- Suspension arm and gear housing of a robot's left drive wheel.
- Datum: motor axis; motor face on z 0, gears toward +z, x toward the wheel axle, y up, mm.
- Motor: 24.4 across, boss 6.4, two M2 screws 17 apart, body toward −z.
- Gears turn on 2 mm pins at x 10.8, 23.4 and 37.8. The axle is at x 54, in a bush 8 across, z −6 to 2.
- A lid closes the case at z 10.2, held by 2.2 screws; it carries the axle's second bush, z 10.2 to 13.2, and the arm's second pivot, 8 across, z 14.5 to 17.1.
- The arm swings 27° in a 27.5 bore at z −23.2 to −25.2, round the motor.
- A spring pulls with 11.7 N toward +x at (0, 27.6, 6).
- When the arm has dropped, it must push a switch lever whose tip is at z 11 and, seen with the arm up, at x 12.7, y 19.5 to 22.7.
- Wheel load 16.5 N at z −11; peak wheel torque 0.4 N m.
- Dust and hair. 150,000 a year.

The housing is also the suspension arm, so gear centres and wheel load depend on the same walls. Glass-filled PA6 keeps it stiff, and moulding forms tray, barrel and lug together.

The tray has a 2 mm floor and 1.6 mm walls. Three 1.98 mm holes grip the gear pins. Two of the three screw posts end in 3.8 mm spigots that centre the lid.

The barrel round the motor has a 24.8 mm bore and ends in a 27.2 mm journal, which leaves 0.3 mm in its bearing. The motor thus sits on the pivot and only turns about its own axis as the wheel drops.

The wheel overhangs the bush. With a second bush in the lid at about z 12, the inner one carries 16.5 × 22.7 / 13.7 = 27 N, so it gets an 11.4 mm boss and a shoulder at its end.

The spring's lug is 3 mm thick with a 2.4 mm eye. A finger on its side reaches z 13.5, past the tip of the switch's lever.

The part in CadQuery (millimetres):

```python
"""Left gearcase."""

import math
import cadquery as cq

DRAFT = 0.6
SMALL_PILOT = 1.8
MODULE = 0.6
LEAD_IN = 0.3
PINION_TEETH = 12
CASE_WALL = 2
CASE_RIM = 10.2
CASE_MOTOR_R = 14.5
CASE_OUT_R = 16
CASE_FILLET = 0.8
GEAR_PIN = 2
PIN_Z = 0.6
PIN_SEAT = GEAR_PIN - 0.02
LID_SPIGOT = 3.8
LID_SPIGOT_H = 0.8
GATE_R = 3
GATE_RELIEF = 0.5
OUTPUT_TEETH = 42
WHEEL_TRAIN = (24, 30, 36, OUTPUT_TEETH)
WHEEL_AXES = [(sum(MODULE * (PINION_TEETH + z) / 2 for z in WHEEL_TRAIN[:k + 1]), 0) for k in range(len(WHEEL_TRAIN))]
ARM_L = WHEEL_AXES[-1][0]
SMALL_MOTOR = dict(d=24.4, boss=6.4, shaft=2, pinion=2.05, pitch=17, thread=2)  # 320 and 370 cans
BUSH_GRIP = 0.08
AXLE_D = 4.96
AXLE_BOSS_Z = -7.2
CASE_X = 117
INNER_BUSH = (5, 8, 8)
WELL_IN = 94
JOURNAL_R = 13.6
SPRING_X = 123
LUG_H = 27.6
LUG_W = 6
FINGER_R, FINGER_X = (22, 25.5), 130.5  # works the drop switch, beside the spring


def tan(degrees):
    return math.tan(math.radians(degrees))


def polar(r, angle, about=(0, 0)):
    return about[0] + r * math.cos(math.radians(angle)), about[1] + r * math.sin(math.radians(angle))


def posts(spots, d, z0, z1):
    """Round posts, d across at z1, that widen toward z0 by their draft."""
    h, way = abs(z1 - z0), cq.Vector(0, 0, z1 - z0)
    solids = [cq.Solid.makeCone(d / 2 + h * tan(DRAFT), d / 2, h, cq.Vector(x, y, z0), way) for x, y in spots]
    return cq.Workplane(obj=cq.Compound.makeCompound(solids))


def rods(spots, d, z0, z1):
    return cq.Workplane("XY", origin=(0, 0, z0)).pushPoints(spots).circle(d / 2).extrude(z1 - z0)


def pilots(spots, d, mouth, end):
    """Cored holes, d across 3 mm from their mouth, that narrow by their draft."""
    return posts(spots, d - 2 * (abs(end - mouth) - 3) * tan(DRAFT), mouth, end)


def arm_plan(inset):
    """The outline round the motor and the axle, drawn at the rim."""
    r0, r1, axle = CASE_MOTOR_R - inset, CASE_OUT_R - inset, (ARM_L, 0)
    way = math.degrees(math.acos((r0 - r1) / ARM_L))
    return (
        cq.Workplane("XY", origin=(0, 0, CASE_RIM))
        .moveTo(*polar(r0, way))
        .threePointArc((-r0, 0), polar(r0, -way))
        .lineTo(*polar(r1, -way, axle))
        .threePointArc((ARM_L + r1, 0), polar(r1, way, axle))
        .close()
    )


# The tray, with its motor seat, seats for the pressed pins, and screw bosses, two of which centre the lid
screws = [(-11.3, 0), (ARM_L - 9.7, 13), (ARM_L - 9.7, -13)]
motor_screws = [(0, SMALL_MOTOR["pitch"] / 2), (0, -SMALL_MOTOR["pitch"] / 2)]
top = CASE_RIM + LID_SPIGOT_H

cavity = (
    arm_plan(1.6)
    .extrude(CASE_WALL - CASE_RIM, taper=DRAFT)
    .faces("<Z")
    .edges()
    .fillet(CASE_FILLET)
)
spigots = rods(screws[:2], LID_SPIGOT, CASE_RIM, top).faces(">Z").edges().chamfer(LEAD_IN)
gate_reliefs = (
    cq.Workplane("XY", origin=(0, 0, CASE_WALL - GATE_RELIEF))
    .pushPoints(WHEEL_AXES[:-1])
    .circle(GATE_R + 1)
    .circle(GATE_R - 1)
    .extrude(GATE_RELIEF)
)
case = (
    arm_plan(0)
    .extrude(-CASE_RIM, taper=DRAFT)
    .cut(cavity)
    .union(posts(screws, 4.4, CASE_WALL, CASE_RIM))
    .union(spigots)
    .cut(pilots(screws, SMALL_PILOT, top, 0))
    .cut(rods(WHEEL_AXES[:-1], PIN_SEAT, PIN_Z, CASE_WALL))
    .cut(gate_reliefs)
    .cut(rods([(0, 0)], SMALL_MOTOR["boss"] + 0.1, 0, CASE_WALL))
    .cut(rods(motor_screws, SMALL_MOTOR["thread"] + 0.3, 0, CASE_WALL))
)

# The motor's sleeve and the axle boss
journal = WELL_IN + 0.6 - CASE_X
bore = SMALL_MOTOR["d"] / 2 + 0.2
sleeve = (
    cq.Workplane("XZ")
    .polyline([
        (bore, 0),
        (CASE_MOTOR_R - 0.15, 0),
        (CASE_MOTOR_R - 0.4, journal),
        (JOURNAL_R, journal),
        (JOURNAL_R - 0.03, journal - 2.9),
        (bore + 0.25, journal - 2.9),
    ])
    .close()
    .revolve(360, (0, 0, 0), (0, 1, 0))
    .rotate((0, 0, 0), (0, 0, 1), -90)
)
boss_foot = 11.4 / 2 - AXLE_BOSS_Z * tan(DRAFT)
case = (
    case.union(sleeve)
    .union(posts(WHEEL_AXES[-1:], 11.4, 0, AXLE_BOSS_Z))
    .edges("%CIRCLE")
    .filter(lambda e: abs(e.Center().z) < 0.001 and min(abs(e.radius() - bore), abs(e.radius() - boss_foot)) < 0.001)
    .fillet(CASE_FILLET)
)

# A bore that grips the bush, which lies between this shoulder and the axle gear
grip = INNER_BUSH[1] - BUSH_GRIP
lead_in = cq.Solid.makeCone(grip / 2 + LEAD_IN, grip / 2, LEAD_IN, cq.Vector(ARM_L, 0, CASE_WALL), cq.Vector(0, 0, -1))
case = (
    case.cut(rods(WHEEL_AXES[-1:], grip, CASE_WALL, CASE_WALL - INNER_BUSH[2]))
    .cut(cq.Workplane(obj=lead_in))
    .cut(rods(WHEEL_AXES[-1:], AXLE_D + 0.6, AXLE_BOSS_Z, CASE_WALL))
)

# The spring's lug
lug_z0, lug_z1 = SPRING_X - CASE_X - 1.5, SPRING_X - CASE_X + 1.5
lug_y0, lug_y1 = CASE_MOTOR_R - 1.2, LUG_H + 3
lug = (
    cq.Workplane("XY", origin=(0, (lug_y0 + lug_y1) / 2, lug_z0))
    .rect(LUG_W, lug_y1 - lug_y0)
    .extrude(lug_z1 - lug_z0)
    .edges("|Z")
    .fillet(0.5)
)
case = (
    case.union(lug)
    .edges(cq.selectors.BoxSelector(
        (-LUG_W / 2 - 0.1, CASE_MOTOR_R - 0.6, lug_z0 - 0.1),
        (LUG_W / 2 + 0.1, CASE_MOTOR_R + 0.3, lug_z1 + 0.1),
    ))
    .fillet(CASE_FILLET)
)

finger = (
    cq.Workplane("XY", origin=(LUG_W / 4, sum(FINGER_R) / 2, lug_z1))
    .rect(LUG_W / 2, FINGER_R[1] - FINGER_R[0])
    .extrude(FINGER_X - CASE_X - lug_z1, taper=DRAFT)
)
case = case.union(finger).cut(rods([(0, LUG_H)], 2.4, 0, CASE_RIM))  # the spring's eye

result = case
```
